This plate joins a vacuum take-out tool to the robot's changer. Take the centre of the robot face as datum, with z toward the tool.

The changer needs a plate 160 mm square and 10 mm thick. The edges at y = ±80 are bevelled 8 mm at 45° on the tool side, and nothing may stand proud of the robot face. It also wants an M5 index thread at (60, 0), closed with a flush countersunk screw from the tool side when unused.

Two 25 mm slotted rails lie on the tool side along x, at y = ±60. M5 × 10 cap screws from the robot face hold each at x = ±60. The thread of their slot nuts starts 0.7 mm inside the rail. A 0.5 mm nameplate is held by M2.5 × 6 screws at (12, ±33).

The tool and its parts pull with 170 N at worst. We need 60 a year.

The changer fixes the outline, so my choices are in the holes. I mill the plate from 6061-T6 in two set-ups: the robot face with outline and counterbores, then the rail face with both bevels. Anodising protects the sliding edges.

The rail screws sit in 10 mm counterbores, 6 mm deep. The 5 mm heads end 1 mm below the robot face, with 4 mm of metal under them. That leaves 6 mm of screw beyond the plate, of which 5.3 mm is in the nut. Each row has a third hole of the same kind at x = 0, which these rails don't use.

The index thread gets a 90° countersink, 11.2 mm across, so its blanking screw lies flush. The nameplate's holes are blind: tapped 6.5 mm for 5.5 mm of screw, and drilled 8 mm, which leaves the robot face whole.

CAD program (CadQuery, mm):

```python
"""Dovetail plate. Tool side of a size 160 dovetail changer; the robot face is z = 0."""

import cadquery as cq

M5 = 5
M5_CLEAR = 5.5
M2_5 = 2.5
M2_5_CORE = 2.05
LOWER_PITCH = 120
PLATE, PLATE_T, BEVEL = 160, 10, 8
GRIP = 4  # metal under the head of an M5 rail screw
COUNTERBORE, COUNTERSINK = 10, 11.2
NAME_X = 12
NAME_HOLES = 66
NAME_TAP, NAME_DRILL = 6.5, 8
PLATE_HOLES = [(i * LOWER_PITCH / 2, j * LOWER_PITCH / 2) for j in (-1, 1) for i in (-1, 0, 1)]
INDEX_HOLE = (LOWER_PITCH / 2, 0)
NAME_SCREWS = [(NAME_X, s * NAME_HOLES / 2) for s in (-1, 1)]

result = (
    cq.Workplane("XY")
    .box(PLATE, PLATE, PLATE_T, centered=(True, True, False))
    .edges("|X and >Z")
    .chamfer(BEVEL)
    .faces("<Z")
    .workplane(origin=(0, 0, 0))
    .pushPoints(PLATE_HOLES)
    .cboreHole(M5_CLEAR, COUNTERBORE, PLATE_T - GRIP)
    .faces(">Z")
    .workplane(origin=(0, 0, PLATE_T))
    .pushPoints([INDEX_HOLE])
    .cskHole(M5, COUNTERSINK, 90)  # tapped for a changer's index pin, and blanked
    .faces(">Z")
    .workplane(origin=(0, 0, PLATE_T))
    .pushPoints(NAME_SCREWS)
    .hole(M2_5, NAME_TAP)
    .faces(">Z")
    .workplane(origin=(0, 0, PLATE_T))
    .pushPoints(NAME_SCREWS)
    .hole(M2_5_CORE, NAME_DRILL)
)
```
